Each tank hinge stands on an upright, and this is the plate by which the upright is bolted to the deck. It must come off again, for work with the tank removed.

Datum: vehicle centre; x outward, y along. Threads in the frame below, all M16: x = 720 at y = 560, 740, 860 and 1,010; x = 672 at y = 545 and 1,015. Welded on top are the upright's plate (x 626.5 to 651.9, y 639 to 1,040) and two lugs for the lifting cylinder (x 612.7 to 625.4 and 688.3 to 701, y 566 to 626). The cylinder at full pressure tips the upright toward low y with 17.4 kN·m. Stay within x 607 to 750 and below y = 1,050: on the left side a deck cover and a cable lie just inside that. The other side uses the piece turned over. Outdoors; 40 a year.

The tipping moment decides the length. The plate runs from y = 520 to 1,045, so it presses on its front edge while the rear bolts hold. Sharing 17.4 kN·m among six bolts by their distance from that edge, the rearmost gets 17.4 × 10⁶ × 495 / 651,000 = 13.2 kN, little for an M16.

Across, it spans x = 612 to 745: almost exactly flush with the inner lug, and 5 mm inside the deck's edge. The holes are 17.5 mm, so six bolts find their threads although the deck has been welded.

I take S355, 12.7 mm thick, laser-cut. It has no countersinks or steps, and both faces are dressed alike with a 0.5 mm chamfer, so the same piece turned over serves the other side. The corners are rounded to 8 mm for shins and paint.

The part in FreeCAD (millimetres):

```python
"""Upright foot."""

import FreeCAD as App
import Part
from FreeCAD import Vector

T13 = 12.7
CLEAR = {3: 3.4, 4: 4.5, 5: 5.5, 6: 6.6, 8: 9, 10: 11, 12: 13.5, 16: 17.5}  # clearance holes, ISO 273
FOOT_X, FOOT_Y = (612, 745), (520, 1045)
STRIP_X, STRIP_YS = 720, (560, 740, 860, 1010)  # outer row of foot bolts
BEAM_BOLT_X, BEAM_BOLT_YS = 672, (545, 1015)  # inner row, tapped through deck and beam together
EDGE_BREAK = 0.5  # ground on the cut edges that lie open to the hand, before painting


def holes(part, points, d):
    """Round holes through the plate."""
    drills = [Part.makeCylinder(d / 2, T13 + 2, Vector(x, y, -1)) for x, y in points]
    return part.cut(drills)


def rims_of(part):
    """The edges around the plate's bottom and top faces."""
    return [e for e in part.Edges if abs(e.CenterOfMass.z - T13 / 2) > T13 / 4]


FOOT_BOLTS = [(STRIP_X, y) for y in STRIP_YS] + [(BEAM_BOLT_X, y) for y in BEAM_BOLT_YS]

foot = Part.makeBox(FOOT_X[1] - FOOT_X[0], FOOT_Y[1] - FOOT_Y[0], T13, Vector(FOOT_X[0], FOOT_Y[0], 0))
corners = [e for e in foot.Edges if abs(e.CenterOfMass.z - T13 / 2) < 0.01]
foot = foot.makeFillet(8, corners)
foot = foot.makeChamfer(EDGE_BREAK, rims_of(foot))
foot = holes(foot, FOOT_BOLTS, CLEAR[16])

result = foot
Part.show(result)
```
